Foot for the front end of a drone's landing skid. It is what touches the ground.

- Fits over the cut end of a 16 mm aluminium tube, and must stay on without glue or screws.
- Holds the skid up so that the leg joint, which reaches 10.5 mm below the tube's axis and begins 117 mm from its end, stays clear of flat ground.
- Takes 260 N in a hard landing without the tube's edge cutting through.
- Slides over stubble without catching.
- Lies in mud, water and spray residue, in sun.
- The pilot must be able to tell the nose by it.
- 300 a year; the rear ends need 300 more of the same shape.

It has to grip, cushion and weather, which points to EPDM rubber, in red for the nose. The shape suits a plain two-part mould of cavity and core, and front and rear share it.

The bore is 14.5 mm, 1.5 mm under the tube, and 26 mm deep, and the rubber's own stretch has to hold it on. In a backward slide some 60 N of the full drone's weight rests on each foot, which at a friction of 0.6 on the ground pulls at the cap with 36 N. A bore of 15.7 mm would grip too weakly: 2% of stretch in rubber of 60 Shore A (about 4 MPa) presses with some 0.03 MPa, which holds about 11 N on a wet tube at a friction of 0.3, and a moulding tolerance of 0.2 mm can take most of that, so mud or a backward slide could pull the cap off. A bore of 15 mm would hold about 40 N, but only 33 N if moulded 0.2 mm wide. At 14.5 mm the rubber stretches by 10% and presses with 0.17 MPa, which holds about 67 N, and still 57 N if moulded 0.2 mm wide. Soapy water helps it on. Outside it is 26 mm across, and nearly 27 mm once stretched over the tube. That puts the tube's axis about 13.4 mm up and leaves 2.9 mm under the leg joint.

The closed end is 6 mm thick with an 8 mm round, which rides over stubble. At the tube's sharp edge about 4.4 mm of rubber still remains. The open rim has a 4 mm round, so it doesn't catch when the skid slides backward, and the mould parts where that round begins.

The model, in OpenSCAD:

```openscad
// Front skid cap. z runs along the skid, from its end toward its middle.

$fn = 96;

ROD_D = 16;
SKID_CAP_D = 26;
SKID_CAP_L = 32;
SKID_CAP_END = 6;
SKID_CAP_END_R = 8;
SKID_CAP_RIM = 4;

// Points of a quarter circle, counterclockwise from angle start
function quarter(centre, r, start) =
    let (steps = $fn / 4)
    [for (i = [0 : steps])
        let (a = start + 90 * i / steps)
        centre + r * [cos(a), sin(a)]];

module cap_body() {
    r = SKID_CAP_D / 2;
    top = SKID_CAP_L - SKID_CAP_END;
    rotate_extrude()
        polygon(concat(
            [[0, -SKID_CAP_END]],
            quarter([r - SKID_CAP_END_R, SKID_CAP_END_R - SKID_CAP_END], SKID_CAP_END_R, -90),
            quarter([r - SKID_CAP_RIM, top - SKID_CAP_RIM], SKID_CAP_RIM, 0),
            [[0, top]]
        ));
}

difference() {
    cap_body();
    cylinder(r = ROD_D / 2 - 0.75, h = SKID_CAP_L);  // the rubber's stretch holds it on the tube
}
```
